Background: on top of a window cleaning robot a small lit slot shows its state. The same slot lets the remote control's infrared signal in. This part brings both through the shell.

Heights are measured down from the shell's outer face at the middle of the slot:
- The slot in the shell is 9.6 × 2.2 mm with round ends. The outer face leans 4.7° along the slot's length.
- The shell's inner face is 2.4 mm down at the middle, with the same lean.
- A level carrier plate lies 13.7 mm down. It has an opening of 9.8 × 2.4 mm under the slot, and is screwed on after this part is in place.
- Lamp and receiver sit on a board 20.3 mm down.

The part must not fall out or be pushed in, and must end flush outside. Wet cloths and spray touch it. Yearly need: 100,000.

Shell and carrier plate already enclose this part, so it needs no fastener, only a shoulder. The upper end, 9.4 × 2 mm, fills the slot with 0.1 mm of play. Below the shell the body widens by 0.8 mm all round to 11 × 3.6 mm, which can't pass the slot. Its foot is still wider than the opening in the carrier plate and rests on the plate round it.

The shoulder is level although the shell leans, so it comes within 0.1 mm of the shell at one end only. That is enough to trap it, and keeps the mould's parting flat. The top is cut to the shell's lean and ends flush.

It is moulded in clear polycarbonate, which passes both the lamp's light and infrared and stands knocks. Both ends draft away from the shoulder, where the mould parts and the gate's mark stays hidden.

The model, in build123d:

```python
"""Light guide.

z is measured up from the glass that the robot stands on. The middle of the slot is at x = 0, y = 52, and the shell's outer face
there is at z = 78.3, on a rim 0.4 above the crown, which is the shell's curved top.
"""

from math import atan, degrees
from build123d import *

WALL, THIN = 2.0, 1.6
DRAFT = 0.7
TOP_Z = 80
CROWN_ACROSS, CROWN_ALONG, CROWN_ENDS = 0.0004, 0.00073, 1.15e-8
CARRIER_Z = 63
LIGHT_Y, LIGHT = 52, (9.4, 2)


def rise(outline, root, tip, draft=DRAFT):
    """An outline at height root, drafted toward tip."""
    face = outline.faces()[0]
    solid = Solid.extrude_taper(face if face.normal_at().Z > 0 else -face, (0, 0, abs(tip - root)), draft)
    return Pos(0, 0, root) * (solid if tip > root else solid.mirror(Plane.XY))


def crown(x, y):
    return TOP_Z - CROWN_ACROSS * x * x - CROWN_ALONG * y * y - CROWN_ENDS * y ** 4


def on_crown(y, lift=0.0):
    """The plane that touches the crown on the centreline."""
    return Pos(0, y, crown(0, y) + lift) * Rot(degrees(atan(crown(0, y + 0.5) - crown(0, y - 0.5))), 0, 0)


def light_outline(grow):
    with BuildSketch() as outline:
        with Locations((0, LIGHT_Y)):
            SlotOverall(LIGHT[0] + 2 * grow, LIGHT[1] + 2 * grow, rotation=90)
    return outline.sketch


LIGHT_SHOULDER_Z = crown(0, LIGHT_Y + LIGHT[0] / 2 + 1) - WALL - 0.1

with BuildPart() as guide:
    add(rise(light_outline(0), LIGHT_SHOULDER_Z, TOP_Z))
    split(bisect_by=Plane(on_crown(LIGHT_Y, 0.4)), keep=Keep.BOTTOM)
    add(rise(light_outline(0.8), LIGHT_SHOULDER_Z, CARRIER_Z + THIN))

result = guide.part
```
